Oil samples are taken low on a transformer tank, without any tool but a spanner and without removing the closure.

- The closure screws into a steel boss with an M22 x 1.5 thread, open at its outer end.
- At the bottom of the boss, 27 mm from its mouth, lies a rubber ring 4 mm thick, 22 mm outside, with a 10 mm bore that leads to the oil. Shut, it should be squeezed by about a quarter, and tightening must not crush it further.
- Backed off three turns, the closure must let oil out along its own axis.
- Tightening torque 25 N m. Oil up to about 100 °C, indoor air outside.
- One per transformer, 200 a year.

The plug is valve and spout in one. Its 24 mm shank stops 3 mm above the boss's floor when the head lands on the mouth, so the 4 mm rubber is squeezed by exactly 1 mm however hard the spanner is pulled.

The flat nose is 17 mm across and covers the ring's 10 mm bore. Three turns lift it 4.5 mm. Oil then flows round the nose, through a 4 mm cross hole 6 mm from the tip, and out by an 8 mm bore drilled from the head. That bore ends 2 mm short of the nose face, which stays closed.

Stainless 304 is turned from bar, because the wet outlet cannot rely on a coating. A 3 mm undercut ends the thread, so the head seats fully. The head is a 27 mm hexagon, 12 high.

CAD program (CadQuery, mm):

```python
"""Drain plug. Its nose squeezes the seat by a quarter as its head meets the boss; backed off, it lets oil out through the cross hole and the bore."""

import math
import cadquery as cq

DRAIN_THREAD = 22
PLUG_FLATS, PLUG_HEAD, PLUG_SHANK, PLUG_NOSE, PLUG_NOSE_D, PLUG_BORE, PLUG_INLET, PLUG_INLET_Z = 27, 12, 24, 9, 17, 8, 4, 6
FINE = 1.5
UNDERCUT_W = 3
UNDERCUT_DEPTH = 1.15


def turned(*profile):
    """A solid of revolution about Z from (radius, height) corners."""
    return cq.Workplane("XZ").polyline(profile).close().revolve(360, (0, 0, 0), (0, 1, 0))


def drilled(d, depth):
    """The room that a drill with a 140 degree point leaves, downward from the origin."""
    return turned((0, 0), (d / 2, 0), (d / 2, -depth), (0, -depth - d / 2 * math.tan(math.radians(20))))


def hexagon(flats, height, z=0):
    """A hexagon with its corners chamfered at both faces."""
    r, edge = flats / 2 - 0.05, 0.064 * flats
    return (
        cq.Workplane("XY", origin=(0, 0, z))
        .polygon(6, flats / math.cos(math.radians(30)))
        .extrude(height)
        .intersect(turned((0, z), (r, z), (1.18 * r, z + edge), (1.18 * r, z + height - edge), (r, z + height), (0, z + height)))
    )


def cross_holes(spots, d, reach):
    """Drills along Y through (x, z) spots, reach to each side."""
    return cq.Workplane("XZ").pushPoints(spots).circle(d / 2).extrude(reach, both=True)


nose, r, root, neck = PLUG_NOSE_D / 2, DRAIN_THREAD / 2, DRAIN_THREAD / 2 - UNDERCUT_DEPTH, PLUG_SHANK - UNDERCUT_W
result = (
    turned((0, 0), (nose, 0), (nose, PLUG_NOSE), (r, PLUG_NOSE + FINE), (r, neck), (root, neck), (root, PLUG_SHANK), (0, PLUG_SHANK))
    .union(hexagon(PLUG_FLATS, PLUG_HEAD, PLUG_SHANK))
    .cut(
        drilled(PLUG_BORE, PLUG_SHANK + PLUG_HEAD - PLUG_INLET_Z + PLUG_INLET / 2 + 0.5)
        .translate((0, 0, PLUG_SHANK + PLUG_HEAD))
    )
    .cut(cross_holes([(0, PLUG_INLET_Z)], PLUG_INLET, DRAIN_THREAD))
)
```
